- Hidden rail that runs from front to rear under a desk top, beside a drawer. It carries the top, one drawer slide and part of a cable tray.
- Datum: its front end, at the top's underside.
- Front and rear aprons: inner faces 738 mm apart, each with two 8 mm holes, 22 mm deep, 11 and 34 mm down.
- Below: a steel tube under the front end and the tray's flanges, both 45 mm down. Tray screws, 4 mm, enter 18.8 mm, at 493 and 659 mm.
- Slide: 4 mm screws at 28, 220 and 380 mm, 22.5 mm down, entering 14.8 mm; on the left face for half of the pieces, on the right for the others.
- Top: 18 mm panel, to be held down at 39, 369 and 699 mm.
- Room sideways: 25 mm from the drawer opening.
- Load: 300 N spread; 4,000 a year.

Nobody sees this rail, so it is beech, which holds screws well and costs less than a show wood. It is sawn to 22 × 45 × 738 mm and drilled in a jig. The height fills the space between the top and the tube and tray below; the width leaves 3 mm of the room free.

The spread load gives 300 × 738 / 8 = 27.7 Nm. At the middle screw hole, the weakest section, that makes about 6 MPa, which is little for beech.

Two glued dowels at each end carry the rail and keep it from turning. Three 50 mm screws pass up into the top. Their heads sit in counterbores about 8 mm deep, so that 13.5 mm of thread enters the panel and none comes through.

The slide's pilot holes go right through the 22 mm. One piece therefore serves either side of a drawer, and the shop stocks a single part. They lie at mid-height, where bending stress is lowest.

The model, in FreeCAD:

```python
"""Divider. The origin is in the middle of its top face; the front end, the brief's datum, is at y = -369."""

import math

import FreeCAD as App
import Part
from FreeCAD import Vector

depth = 800
overhang = 1
apron_t = 30
notch_h = 45
leg_r = apron_t
corner_r = leg_r + overhang
leg_y = depth / 2 - corner_r
screw_d, pilot_d, clear_d, sink_d = 4, 2.8, 4.5, 8.5
bore_d, bore_rise = 11, 0.5  # a drilled counterbore, and the height of its cone over the countersink
head_drop = sink_d / 2 - screw_d  # a countersunk head lies this far under its rim
top_screw_l = 50
top_bite = 13.5
pan_pilot = 22
dowel_d = 8
dowel_hole = 22
dowel_zs = (-11, -34)
divider_t, divider_h, divider_l = 22, notch_h, 2 * leg_y
divider_top_ys = (-330, 0, 330)
tray_w = 140
tray_flange = 32
lead_gap = 60  # to the rear apron: it passes a mains plug
tray_y = leg_y - lead_gap - tray_flange - tray_w / 2
tray_screw_ys = (-83, 83)
lip_t = 6
push = 3
slide_xs = (48, 240, 400)
slide_back = push + 1  # behind the front's lip
slide_y, slide_z = lip_t + slide_back - apron_t - leg_y, -notch_h / 2


def sink(d, angle, y, z):
    """Cone that points up, with its rim of diameter d at height z."""
    return Part.makeCone(d / 2, 0, d / 2 / math.tan(math.radians(angle / 2)), Vector(0, y, z))


top_seat_z = top_bite - top_screw_l - head_drop
bore_z = top_seat_z - bore_rise

divider = Part.makeBox(
    divider_t, divider_l, divider_h, Vector(-divider_t / 2, -divider_l / 2, -divider_h)
)

# dowel holes in both ends
for z in dowel_zs:
    divider = divider.cut(
        Part.makeCylinder(dowel_d / 2, dowel_hole, Vector(0, -leg_y, z), Vector(0, 1, 0))
    )
    divider = divider.cut(
        Part.makeCylinder(dowel_d / 2, dowel_hole, Vector(0, leg_y, z), Vector(0, -1, 0))
    )

# sunk screw holes for the top
for y in divider_top_ys:
    divider = divider.cut(Part.makeCylinder(clear_d / 2, divider_h, Vector(0, y, -divider_h)))
    divider = divider.cut(Part.makeCylinder(bore_d / 2, divider_h + bore_z, Vector(0, y, -divider_h)))
    divider = divider.cut(sink(bore_d, 118, y, bore_z))
    divider = divider.cut(sink(sink_d, 90, y, top_seat_z))

# pilot holes for the slide
for x in slide_xs:
    divider = divider.cut(
        Part.makeCylinder(
            pilot_d / 2, divider_t, Vector(-divider_t / 2, slide_y + x, slide_z), Vector(1, 0, 0)
        )
    )

# pilot holes for the tray
for y in tray_screw_ys:
    divider = divider.cut(Part.makeCylinder(pilot_d / 2, pan_pilot, Vector(0, tray_y + y, -divider_h)))

result = divider
Part.show(result)
```
